Inside the drum of a flask heater, something must carry the tray on which heater and flask stand. Heights are from the bench.

- The drum is 390.2 mm inside, of 0.9 mm mild steel, and must stay smooth outside.
- The tray comes up from below after the heater. Its flat brim is 373 mm across, with its top at 124.7 mm, and has five 4 mm holes on a radius of 181 mm, 72° apart.
- The heater, 348 mm across, goes in before the tray and also from below, past this part.
- Tray, heater and full flask pull down with 160 N at most.
- Loose wool above the tray must not fall out at the edge.
- The place reaches about 60 °C. Nobody can reach above the tray once it is in.
- Yearly need: 1,000.

The part is an L-shaped ring: a flat ledge for the tray and an upstand for the drum. It is spun from 1.21 mm DC01 steel and drilled. Mild steel spot-welds to the drum, which keeps screws off the outside.

The ledge's opening is 350 mm, so the heater passes with 1 mm a side. The tray's brim overlaps the ledge by 11.5 mm all round, which also shuts the wool in.

The upstand is 15 mm high and 390.0 mm outside, 0.1 mm a side from the drum, close enough to weld.

Nobody can hold a nut above the tray, so five 4.2 mm holes take M3 clinch nuts, pressed in from above. The load pulls them onto the ledge. Each screw carries 160 / 5 = 32 N, about 13 mm from the upstand. If a strip 26 mm wide takes it, bending is 6 × 32 × 13 / (26 × 1.21²) = 66 MPa, under half of what the steel bears before it yields.

CAD program (CadQuery, mm):

```python
"""Support ring."""

import cadquery as cq

BODY_R = 197.5
HEIGHT = 310
SHEET = 0.91
LAP = 15
BASE_PLAY = 0.6
RING_PLAY = 0.1
SHELL_R = BODY_R - SHEET - BASE_PLAY
SCREW_ANGLES = range(0, 360, 72)
CLINCH_HOLE = 4.2
DEPTH = 175
RIB_BACK = 0.8
KNIT = 1.5
SLEEVE = 2
LINER = 6
BOWL_WALL = 12
PAD_FLOOR = 18
WIRE_DEPTH = RIB_BACK + KNIT + SLEEVE / 2
LINER_DEPTH = WIRE_DEPTH + SLEEVE / 2
BOWL_DEPTH = LINER_DEPTH + LINER
BOWL_BACK = BOWL_DEPTH + BOWL_WALL
TRAY_Z = HEIGHT - DEPTH - BOWL_BACK - PAD_FLOOR
TRAY_T = 1.21
TRAY_RISE = 30
TRAY_CORNER = 4
LEDGE_Z, LEDGE_R, LEDGE_EDGE, LEDGE_NUT_R = TRAY_Z + TRAY_RISE, SHELL_R - SHEET - RING_PLAY, 175, 181

inner_corner = TRAY_CORNER - TRAY_T

blank = (
    cq.Workplane("XZ")
    .moveTo(LEDGE_EDGE, LEDGE_Z)
    .lineTo(LEDGE_R - TRAY_CORNER, LEDGE_Z)
    .tangentArcPoint((TRAY_CORNER, TRAY_CORNER), relative=True)
    .lineTo(LEDGE_R, LEDGE_Z + LAP)
    .lineTo(LEDGE_R - TRAY_T, LEDGE_Z + LAP)
    .lineTo(LEDGE_R - TRAY_T, LEDGE_Z + TRAY_CORNER)
    .tangentArcPoint((-inner_corner, -inner_corner), relative=True)
    .lineTo(LEDGE_EDGE, LEDGE_Z + TRAY_T)
    .close()
    .revolve(360, (0, 0, 0), (0, 1, 0))
)

reach = 3

holes = (
    cq.Workplane("XY", origin=(0, 0, LEDGE_Z))
    .polarArray(LEDGE_NUT_R, -90, 360, len(SCREW_ANGLES))
    .circle(CLINCH_HOLE / 2)
    .extrude(reach, both=True)
)

result = blank.cut(holes)
```
